A wheel gearbox needs the large gear of its first stage. It takes the motor pinion's drive and passes it to the shaft on which it sits.

Requirements, measured from the shaft's shoulder towards the motor:
- Shaft seat 12.03 mm in diameter and 10 mm long; a bearing follows at 10 mm.
- Pinion: 18 teeth, module 0.8, 20 degrees, on a centre distance of 38 mm. Its teeth reach from 1 mm behind the shoulder to 9 mm in front.
- Torque up to 5.4 N m, reversing, at 643 rpm in grease.
- A second shaft, 15 mm thick, runs parallel at 40 mm, so nothing may reach beyond a radius of 32.5 mm.
- No movement on the shaft over the gearbox's life.
- Two per robot, 100 a year.

Centre distance and pinion leave one tooth count: 2 x 38/0.8 - 18 = 77. The tip diameter is then 63.2 mm, which passes the parallel shaft with 0.9 mm to spare.

The tooth force is 5.4/0.0308 = 175 N. On a face 8 mm wide that is about 63 MPa at the root. The same width leaves 2 mm to the bearing and lies fully within the pinion's teeth.

The bore is a plain 12.00 mm. Pressed on the 12.03 mm seat, it holds about 50 N m at friction 0.12, nine times the load, so there is no key and no broaching. 0.3 mm chamfers at both ends start the press fit.

The blank is a flat disc of 42CrMo4, turned and hobbed, then hardened and ground in the bore. At 8 mm thick, a thinned web would save little and cost another cut.

The model, in CadQuery:

```python
"""Lay gear."""

import math
import cadquery as cq

FAST_M = 0.8
LAY_GEAR_TEETH = 77
BACKLASH = 0.06
LAY_GEAR_W = 8
LAY_SEAT_D = 12


def ring(outer, inner, levels, lead=0.3):
    a, b, (low, high) = inner / 2, outer / 2, levels
    return (
        cq.Workplane("XZ")
        .polyline([
            (a + lead, low), (b - lead, low), (b, low + lead), (b, high - lead),
            (b - lead, high), (a + lead, high), (a, high - lead), (a, low + lead),
        ])
        .close()
        .revolve(360, (0, 0, 0), (0, 1, 0))
    )


def teeth(module, count):
    """The outline of a 20 degree involute gear, with a tooth on +x."""
    pitch, angle = module * count / 2, math.radians(20)
    base, root, tip = pitch * math.cos(angle), pitch - 1.25 * module, pitch + module

    def flank(radius, side, k):
        roll = math.acos(base / radius)
        half = (math.pi * module / 2 - BACKLASH) / (2 * pitch) + math.tan(angle) - angle - math.tan(roll) + roll
        turn = 2 * math.pi * k / count + side * half
        return radius * math.cos(turn), radius * math.sin(turn)

    profile = cq.Workplane("XY").moveTo(*flank(root, -1, 0))
    for k in range(count):
        if k:
            profile = profile.lineTo(*flank(root, -1, k))
        profile = (
            profile
            .threePointArc(flank(pitch, -1, k), flank(tip, -1, k))
            .lineTo(*flank(tip, 1, k))
            .threePointArc(flank(pitch, 1, k), flank(root, 1, k))
        )
    return profile.close()


module = FAST_M
count = LAY_GEAR_TEETH
width = LAY_GEAR_W
hole = LAY_SEAT_D

gear = ring(module * (count + 2), hole, (0, width)).intersect(teeth(module, count).extrude(width))

result = gear
```
